A palm-sized hovercraft moves air with small ducted fans, and this is the rotor of those that turn clockwise, seen from the inlet, blowing toward the motor. Heights are from the motor's front face. A 0.8 mm shaft ends at +4.5, and a fixed boss 2.2 mm across reaches +0.5. The motor sits in a socket about 7.5 mm wide. The duct's throat is 32 mm across and begins to flare at +0.2. The motor gives 0.5 mN·m at 45,000 rpm. An owner must be able to change the rotor without glue. Make 2,000 a year.

At 45,000 rpm the rotor has to be light, tough and held by its fit alone. I mould it in PA6 with three blades, 31 mm across, which leaves 0.5 mm to the throat's radius.

The blades are cambered aerofoils, 0.7 mm at the thickest and 0.2 mm at the edges, and flatten from root to tip as the speed rises. One blade weighs about 0.045 g at 9 mm radius, so it pulls with 0.000045 x 0.009 x 4,710² = 9 N. Over some 3 mm² at the root that is 3 MPa, which is low for PA6.

The bore is 0.75 mm, +0.03/−0.05, so it grips the shaft by 0.02 to 0.10 mm. The shaft bottoms in it, which holds the hub's rim 0.5 mm off the can and its inner boss 0.3 mm off the motor's. The spinner is 6.9 mm wide, nearly covering the socket, and hollow with a 0.7 mm skirt, so that it doesn't sink as it cools.

The part in CadQuery (millimetres):

```python
"""Propeller CW. z = 0 is the hub's rim, 0.5 above the motor's front face; z points to the inlet."""

import math
import cadquery as cq

SIDES = (-1, 1)  # a blade's face, toward the motor, and its back
LEAD_IN = 0.3
SHAFT_D, SHAFT_OUT = 0.8, 4.5
NOSE_H = 0.5
DRAFT = 1
PROP_R = 15.5
BLADES = 3
BLADE_T = 0.7  # at the aerofoil's thickest
AEROFOIL = [(0, 0.3), (0.1, 0.68), (0.25, 0.92), (0.6, 1), (0.85, 0.92), (0.95, 0.68), (1, 0.3)]  # share of the chord from the trailing edge, share of the thickness
CAMBER = 0.06
BLADE_ROWS = [  # radius; trailing edge y, z; leading edge y, z
    (1.5, -0.7, 0.6, 2.0, 3.0),
    (5.0, -1.2, 0.5, 3.3, 3.6),
    (8.6, -1.5, 0.6, 4.1, 3.6),
    (12.2, -1.7, 0.8, 3.3, 3.0),
    (15.8, -1.9, 1.0, 1.7, 2.3),
]
HUB_R, HUB_H, HUB_SKIRT = 3.45, 8.2, 3
HUB_DOME_Z = 4.6
HUB_WALL = 0.7
HUB_BOSS_R, HUB_BOSS_Z = 1.2, 0.3
HUB_BORE_Z = SHAFT_OUT - NOSE_H  # the shaft bottoms, and so keeps the hub off the motor
SHAFT_GRIP = 0.05


def lean(height, angle=DRAFT):
    return height * math.tan(math.radians(angle))


def on_camber(row, hand, share):
    """The point of a blade section's middle line at that share of its chord from the trailing edge."""
    r, y0, z0, y1, z1 = row
    return cq.Vector(r, hand * (y0 + share * (y1 - y0)), z0 + share * (z1 - z0) + 4 * CAMBER * (y1 - y0) * share * (1 - share))


def blade_section(row, hand):
    r, y0, z0, y1, z1 = row
    half = BLADE_T / 2 * math.hypot(y1 - y0, z1 - z0) / (y1 - y0)
    back, face = ([on_camber(row, hand, share) + cq.Vector(0, 0, s * half * thick) for share, thick in AEROFOIL] for s in SIDES[::-1])
    return cq.Wire.assembleEdges([
        cq.Edge.makeSpline(back),
        cq.Edge.makeLine(back[-1], face[-1]),
        cq.Edge.makeSpline(face[::-1]),
        cq.Edge.makeLine(face[0], back[0]),
    ])


def hub_room():
    """Section of the hollow in a propeller's spinner, with the shaft's bore."""
    inner, bore = HUB_R - HUB_WALL, (SHAFT_D - SHAFT_GRIP) / 2
    crown = HUB_H - 2 * HUB_WALL - 0.2
    return (
        cq.Workplane("XZ")
        .moveTo(HUB_BOSS_R + lean(crown), crown)
        .lineTo(HUB_BOSS_R, HUB_BOSS_Z)
        .lineTo(bore + LEAD_IN / 2, HUB_BOSS_Z)
        .lineTo(bore, HUB_BOSS_Z + LEAD_IN)
        .lineTo(bore, HUB_BORE_Z)
        .lineTo(0, HUB_BORE_Z)
        .lineTo(0, 0)
        .lineTo(inner, 0)
        .lineTo(inner - lean(HUB_SKIRT), HUB_SKIRT)
        .tangentArcPoint((HUB_BOSS_R + 0.6, crown), relative=False)
        .close()
    )


hand = -1

blade = cq.Workplane(obj=cq.Solid.makeLoft([blade_section(row, hand) for row in BLADE_ROWS]))
blade = blade.intersect(cq.Workplane("XY").cylinder(2 * HUB_H, PROP_R))

dome_r = HUB_R - lean(HUB_DOME_Z - HUB_SKIRT, 2 * DRAFT)
tip_angle = math.atan2(-0.1, 1)  # the dome's slope at its tip
chord_angle = math.atan2(HUB_DOME_Z - HUB_H, dome_r)
mid_angle = (tip_angle + chord_angle) / 2
mid_reach = math.hypot(dome_r, HUB_H - HUB_DOME_Z) / 2 / math.cos(chord_angle - mid_angle)
dome_mid = (mid_reach * math.cos(mid_angle), HUB_H + mid_reach * math.sin(mid_angle))

prop = (
    cq.Workplane(cq.Plane(origin=(0, 0, 0), xDir=(-1, 0, 0), normal=(0, 1, 0)))
    .moveTo(0, 0)
    .lineTo(HUB_R, 0)
    .lineTo(HUB_R, HUB_SKIRT)
    .lineTo(dome_r, HUB_DOME_Z)
    .threePointArc(dome_mid, (0, HUB_H))
    .close()
    .revolve(360, (0, 0, 0), (0, 1, 0))
)
for i in range(BLADES):
    prop = prop.union(blade.rotate((0, 0, 0), (0, 0, 1), i * 360 / BLADES))
prop = prop.cut(hub_room().revolve(360, (0, 0, 0), (0, 1, 0)))

result = prop
```
